A motor shaft's front bearing can be pushed out of its housing by gear thrust, up to 156 N, and by the spring behind the shaft's rear bearing, which adds 60 N the same way. Please design what keeps it in.

The bearing's outer ring is 37 mm across, with 0.3 mm chamfers. Its front face, our zero, stands 0.15 mm proud of the aluminium boss round it. The boss is 53 mm across, with a 0.4 mm chamfer on its outer edge, and has four M2.5 threads on a 45 mm circle, 90° apart, 7.5 mm deep. The screws are tightened to 0.2 N m.

A 30 mm gear hub turns through the middle at 2,020 rpm and bears on the inner ring, which must stay free. The gear's web turns 8 mm in front of zero, and screw heads must stay behind it too. The surroundings are greased. We use 1,200 a year.

A flat ring is enough, laser cut from 1.5 mm stainless 304. It needs no tool and no machining, and lies in grease without plating.

The bore is 33.6 mm. It covers the outer ring by 1.7 mm a side and clears the turning hub by 1.8 mm. The outside follows the boss at 53 mm. Four 2.9 mm holes take the screws.

Because the bearing stands proud, the plate meets it before the boss, and the screws really clamp it. At 0.2 N m each gives about 0.2 / (0.2 × 0.0025) = 400 N, or 1,600 N together. Even if the plate bends until its outer edge rests on the boss, the lever leaves about 1,600 × 3.6 / 7.9 = 730 N on the bearing, against 156 + 60 = 216 N from gear and spring.

Plate and 2.5 mm screw heads take 4 mm of the 8 mm in front.

The part in CadQuery (millimetres):

```python
"""Bearing retainer."""

import cadquery as cq

CLEAR = {2: 2.4, 2.5: 2.9, 3: 3.4, 4: 4.5}
BOSS_D = 53
SHOULDER_D = 33.6
RETAINER_T = 1.5
RETAINER_SCREWS = (45, 4, 45)  # circle, count, first


circle, count, first = RETAINER_SCREWS
result = (
    cq.Workplane("XY")
    .circle(BOSS_D / 2)
    .circle(SHOULDER_D / 2)
    .polarArray(circle / 2, first, 360, count)
    .circle(CLEAR[2.5] / 2)
    .extrude(RETAINER_T)
)
```
